In a micro servo's gear train, this intermediate gear turns freely on a hardened 1.2 mm sensor shaft. It rests on the shaft's 1.7 mm shoulder, which is height zero.

Both mates turn about one parallel pin, 5.8 mm away, and have 20 degree teeth. The driving pinion has 8 teeth, module 0.265, tip diameter 2.84, and runs from -0.3 to 0.85. The wheel to be driven has 24 teeth, module 0.37, tip diameter 9.4, from 1.25 to 3.3. Reductions: about 4.4 in, 3.4 out. The driving pinion's own wheel, 9.7 mm across, has its top at -0.3. The output gear's underside is at 3.55.

Stall puts 6.8 N on the incoming mesh and 22 N on the outgoing one. Free speed is about 1,030 rpm, in grease and ordinary humidity. Output free play matters. Plan for 1,000,000 pieces a year.

8 x 4.4 gives a 35-tooth wheel and 24 / 3.4 a 7-tooth pinion. They are one injection moulding in PA6-GF30. The wheel's roots see an estimated 84 MPa at stall with the load on one tip, against about 100 for moist material, so the margin is small.

The wheel is 9.75 mm across and only 0.75 thick, because it must pass between two others: 0.3 mm lies below it and 0.5 above when the gear rests on the shoulder, 0.35 and 0.45 in the middle of its end play. The pinion carries three times the force, so it spans the whole driven face: 2.7 mm long and 3.6 across. Its profile is shifted outward by half a module against undercut, and 0.42 mm of rim remains over the bore.

At 3.45 mm high, the gear has 0.1 mm of end play in all between shoulder and output gear, 0.05 at each end. Its 1.23 mm bore forms on a ground core pin to hold 0.03 mm of running play. Gate stubs stay inside three dimples under the wheel.

The part in CadQuery (millimetres):

```python
"""Second gear."""

import cadquery as cq
from math import acos, cos, hypot, pi, radians, sin, sqrt, tan

DECK_Z = 16.3
GEAR_CENTRES = 5.8
FINE_LEAD_IN = 0.1
TAPER = 0.05
# Each gear is a tuple: module, teeth, shift, tip_r, root_r
PRESSURE_ANGLE, TIP_CLEARANCE = radians(20), 0.06
BACKLASH = 0.03  # with the gears centred; the play in their bores adds to it


def involute(angle):
    return tan(angle) - angle


def stage(module, teeth, tip_ds, pinion_shift, centres):
    """A pinion, shifted against undercut, and the wheel whose profile shift makes the pair run at these centres."""
    working_angle = acos(module * sum(teeth) / 2 * cos(PRESSURE_ANGLE) / centres)
    shifts = (involute(working_angle) - involute(PRESSURE_ANGLE)) * sum(teeth) / (2 * tan(PRESSURE_ANGLE))
    pinion_r, wheel_r = (d / 2 for d in tip_ds)
    return ((module, teeth[0], pinion_shift, pinion_r, centres - wheel_r - TIP_CLEARANCE),
            (module, teeth[1], shifts - pinion_shift, wheel_r, centres - pinion_r - TIP_CLEARANCE))


_, SECOND_WHEEL = stage(0.265, (8, 35), (2.84, 9.75), 0.5, GEAR_CENTRES)
SECOND_PINION, _ = stage(0.37, (7, 24), (3.6, 9.4), 0.5, GEAR_CENTRES)
RUNNING_PLAY = 0.03
END_PLAY = 0.05
FIRST_FACE = 0.8
SECOND_FACE = 0.75
THIRD_FACE = 2.05
FIRST_GAP, SECOND_GAP, THIRD_GAP = 0.35, 0.45, 0.25  # over each wheel
WELL_DEPTH = 0.4
PIN_SEAT_H = 0.1
PIN_SEAT_Z = DECK_Z - WELL_DEPTH + PIN_SEAT_H
FIRST_Z = PIN_SEAT_Z + END_PLAY
SECOND_Z = FIRST_Z + FIRST_FACE + FIRST_GAP
THIRD_Z = SECOND_Z + SECOND_FACE + SECOND_GAP
OUTPUT_Z = THIRD_Z + THIRD_FACE + THIRD_GAP
SECOND_H = OUTPUT_Z - SECOND_Z - END_PLAY
GATE_RING_D, DIMPLE_D, DIMPLE_DEPTH, TOOTH_END_BEVEL = 4.4, 1.3, 0.25, 0.15
POT_SHAFT_D = 1.2


def polar(r, angle):
    return r * cos(angle), r * sin(angle)


def teeth(gear, first_tooth, z=0):
    """Involute teeth with fully rounded roots; the first points along first_tooth degrees."""
    m, count, shift, tip_r, root_r = gear
    base_r, step = m * count / 2 * cos(PRESSURE_ANGLE), 2 * pi / count
    thickness = m * (pi / 2 + 2 * shift * tan(PRESSURE_ANGLE)) - BACKLASH / 2

    def half_angle(r):
        return thickness / (m * count) + involute(PRESSURE_ANGLE) - involute(acos(min(base_r / r, 1)))

    # The root's round touches both flanks; they begin there, or at the base circle
    round_r = 0
    for _ in range(20):
        round_r = base_r * (step / 2 - half_angle(root_r + round_r))
    foot_r = hypot(base_r, max(sqrt(max((root_r + round_r) ** 2 - base_r ** 2, 0)) - round_r, 0))
    flank = [(r, half_angle(r)) for r in (foot_r, (foot_r + tip_r) / 2, tip_r)]
    profile = cq.Workplane("XY", origin=(0, 0, z)).moveTo(*polar(foot_r, radians(first_tooth) - flank[0][1]))
    for k in range(count):
        middle = radians(first_tooth) + k * step
        rising = [polar(r, middle - half) for r, half in flank]
        falling = [polar(r, middle + half) for r, half in reversed(flank)]
        profile = (
            profile
            .threePointArc(rising[1], rising[2])
            .threePointArc(polar(tip_r, middle), falling[0])
            .threePointArc(falling[1], falling[2])
            .threePointArc(polar(root_r, middle + step / 2), polar(foot_r, middle + step - flank[0][1]))
        )
    return profile.close()


def gap_toward(gear, direction):
    """The direction of the first tooth when a gap faces this way."""
    return direction + 180 / gear[1]


def tooth_ends(gear, z):
    """What bevels a pinion's teeth at its end z: they slide into mesh, and only the ring inside their roots bears on the next gear."""
    tip_r, root_r = gear[3:]
    return (
        cq.Workplane("XZ")
        .polyline([(root_r - TAPER, z), (tip_r + TAPER, z - TOOTH_END_BEVEL), (tip_r + TAPER, z)])
        .close()
        .revolve(360, (0, 0, 0), (0, 1, 0))
    )


def gate_dimples():
    """Three dimples in a wheel's underside, which keep the gates' stubs below its face."""
    dimple = cq.Solid.makeCone(DIMPLE_D / 2, DIMPLE_D / 2 - FINE_LEAD_IN, DIMPLE_DEPTH)
    return (
        cq.Workplane("XY")
        .polarArray(GATE_RING_D / 2, 0, 360, 3)
        .eachpoint(lambda loc: dimple.moved(loc), combine=True)
    )


wheel = SECOND_WHEEL
wheel_faces = 0
face = SECOND_FACE
pinion = SECOND_PINION
pinion_faces = 0
height = SECOND_H
shaft_d = POT_SHAFT_D

result = (
    teeth(wheel, gap_toward(wheel, wheel_faces)).extrude(face)
    .union(teeth(pinion, pinion_faces, face).extrude(height - face))
    .cut(tooth_ends(pinion, height))
    .faces("<Z").workplane(origin=(0, 0, 0))
    .cskHole(shaft_d + RUNNING_PLAY, shaft_d + 2 * FINE_LEAD_IN, 60)
    .cut(gate_dimples())
)
```
